This is the fixed member of a small linear module. It bolts to the machine's bed and guides a carriage. Heights are from the bed, widths from the middle.

- Carriage: runs on two rows of 3 mm balls, centres at ±17.75, height 13. Between the rows it is 35 wide and reaches down to 7.3. Above 19.5 it widens to 38. Below that, its rubber end seals are 35.4 wide, reach down to 6.8 and press on both tracks. A 0.6 mm wire runs outside each row at ±19.6.
- Bed: eight M4 socket screws, rows 25 apart, pitch 66, centred lengthwise. The carriage passes over them.
- End pieces, 300 apart and 55 wide: each has four M3 at ±22, heights 4.5 and 10.5, and two pressed 3 mm dowels at ±13, height 3.5.
- Sensor strip on one side: three M2 at height 6.5, at 15, 150 and 285 from one end.

The load is 200 N with 20 N m in any direction. The carriage must run parallel within 0.02 mm. We need 900 a year, for indoor use.

The balls need hard, accurate tracks on both sides of the carriage, and the bed needs a flat base. One steel channel gives both. I take C45, sawn from drawn channel, milled, induction hardened along the tracks and ground. Both tracks are ground in one clamping, so they stay parallel to each other.

The channel is 36 mm wide, 0.5 mm clear of the carriage's body and 0.3 mm clear of its seals on each side, in a rail 50 wide and 19 high. The floor is 6.5 mm: counterbores of 4.2 mm hide the M4 heads and leave 2.3 mm under them.

Each track is a Gothic arch of 1.6 mm radius that touches its ball at 45 degrees, so one row takes load up, down and towards its own wall, and the two rows together take it to either side. A 1 mm relief at the root reaches 2.4 mm from the ball's centre and gives the wire its room. Behind it 4.85 mm of wall remains. Coned mouths at both ends let the balls in gently. The dowel holes are 6.5 mm deep for a 6 mm press.

CAD program (build123d, mm):

```python
"""Rail."""

import math
from build123d import *

LEAD_IN = 0.3
SIDES = (-1, 1)
PITCH = {2: 0.4, 2.5: 0.45, 3: 0.5, 4: 0.7}
CLEAR = {2: 2.4, 2.5: 2.9, 3: 3.4, 4: 4.5}
RAIL_L, RAIL_W, RAIL_H = 300, 50, 19
RAIL_FLOOR, CHANNEL_W, CHANNEL_R = 6.5, 36, 1
RAIL_BEVEL_OUT, RAIL_BEVEL_IN = 2.5, 1.5
BASE_PITCH, BASE_ROWS, BASE_COUNT = 66, 25, 4  # for ISO 4762 M4 into the machine's bed
BASE_BORE_D, BASE_BORE_DEPTH = 8, 4.2
END_SCREW_Y = 22
END_SCREW_Z = (4.5, 10.5)
END_TAP = 6.5
PIN_D = 3
PIN_Y = 13
PIN_Z = 3.5
PIN_SEAT_DEPTH = 6.5
PIN_PILOT_D = 2.8
PIN_PILOT_DEPTH = 7.5
BALL_D, BALL_Y, BALL_Z = 3, 17.75, 13
ARCH_R, CONTACT_ANGLE = 1.6, 45  # Gothic arches
PRELOAD = 0.002  # the balls' gauge is picked so much over what each rail and carriage measure: about 0.3 kN
MOUTH_D = 3.9
RELIEF_W, RELIEF_DEPTH = 1, 2.4  # from the balls' centres; in the rail it takes the wire
TRACK_Z = 6.5
TRACK_SCREW_X = (15, RAIL_L / 2, RAIL_L - 15)
TRACK_TAP = 4.2
BASE_HOLES = [(RAIL_L / 2 + (k - (BASE_COUNT - 1) / 2) * BASE_PITCH, s * BASE_ROWS / 2) for k in range(BASE_COUNT) for s in SIDES]
END_SCREWS = [(s * END_SCREW_Y, z) for z in END_SCREW_Z for s in SIDES]
PINS = [(s * PIN_Y, PIN_Z) for s in SIDES]
ROWS = [(s * BALL_Y, BALL_Z) for s in SIDES]
HIGH = (Align.CENTER, Align.CENTER, Align.MAX)


def both_sides(half):
    """A closed outline from its right half."""
    return half + [(-y, z) for y, z in reversed(half)]


def on_face(x, way, spots):
    """Places (y, z) on a face across the module at x, which looks along way."""
    return [Location(Plane((x, y, z), x_dir=(0, way, 0), z_dir=(way, 0, 0))) for y, z in spots]


def on_top(z, spots):
    return [Location((x, y, z)) for x, y in spots]


def on_flank(y, xs):
    return [Location(Plane((x, y, TRACK_Z), x_dir=(1, 0, 0), z_dir=(0, -1, 0))) for x in xs]


def drill_depth(size, depth):
    """How deep the tap drill's full diameter goes under a thread of that depth."""
    return depth + 2.5 * PITCH[size]


def drilled(*steps):
    """A blind hole under z = 0 from steps of (diameter, depth), ending in the drill's point."""
    outline, top = [(0, 0)], 0
    for d, depth in steps:
        outline += [(d / 2, -top), (d / 2, -depth)]
        top = depth
    with BuildPart() as hole:
        with BuildSketch(Plane.XZ):
            Polygon(*outline, (0, -top - steps[-1][0] / 2 * math.tan(math.radians(20))), align=None)
        revolve(axis=Axis.Z)
    return hole.part


def tapped(size, depth):
    return drilled((size, depth), (size - PITCH[size], drill_depth(size, depth)))


def mouth():
    """The lead-in under z = 0 where a ball enters a raceway."""
    with BuildPart() as cone:
        Cone(MOUTH_D / 2 - 1, MOUTH_D / 2, 1, align=HIGH)
    return cone.part


def raceways():
    """Both raceways: a Gothic arch in the rail and one in the carriage, which here falls in the open channel, each with a relief at its root."""
    beyond, angle = ARCH_R - (BALL_D - PRELOAD) / 2, math.radians(CONTACT_ANGLE)  # each flank's centre lies beyond the ball's
    centres = [(BALL_Y + a * beyond * math.cos(angle), BALL_Z + b * beyond * math.sin(angle)) for a in SIDES for b in SIDES]
    with BuildSketch() as grooves:
        for k, centre in enumerate(centres):
            with Locations(centre):
                Circle(ARCH_R, mode=Mode.INTERSECT if k else Mode.ADD)
        with Locations((BALL_Y, BALL_Z)):
            Rectangle(2 * RELIEF_DEPTH, RELIEF_W)
        mirror(about=Plane.YZ)
    return grooves.sketch


def rail_outline():
    out, inside = RAIL_W / 2, CHANNEL_W / 2
    return both_sides([(out, 0), (out, RAIL_H - RAIL_BEVEL_OUT), (out - RAIL_BEVEL_OUT, RAIL_H), (inside + RAIL_BEVEL_IN, RAIL_H), (inside, RAIL_H - RAIL_BEVEL_IN), (inside, RAIL_FLOOR)])


with BuildPart() as rail:
    with BuildSketch(Plane.YZ) as section:
        Polygon(*rail_outline(), align=None)
        fillet(section.vertices().filter_by_position(Axis.Y, RAIL_FLOOR, RAIL_FLOOR), CHANNEL_R)
        add(raceways(), mode=Mode.SUBTRACT)
    extrude(amount=RAIL_L)
    with Locations(*on_top(RAIL_FLOOR, BASE_HOLES)):
        CounterBoreHole(CLEAR[4] / 2, BASE_BORE_D / 2, BASE_BORE_DEPTH)
    for x, way in ((0, -1), (RAIL_L, 1)):
        with Locations(*on_face(x, way, END_SCREWS)):
            add(tapped(3, END_TAP), mode=Mode.SUBTRACT)
        with Locations(*on_face(x, way, PINS)):
            add(drilled((PIN_D, PIN_SEAT_DEPTH), (PIN_PILOT_D, PIN_PILOT_DEPTH)), mode=Mode.SUBTRACT)
            Cone(PIN_D / 2 - LEAD_IN, PIN_D / 2 + LEAD_IN, 2 * LEAD_IN, align=HIGH, mode=Mode.SUBTRACT)
        with Locations(*on_face(x, way, ROWS)):
            add(mouth(), mode=Mode.SUBTRACT)
    with Locations(*on_flank(-RAIL_W / 2, TRACK_SCREW_X)):
        add(tapped(2, TRACK_TAP), mode=Mode.SUBTRACT)

result = rail.part
```
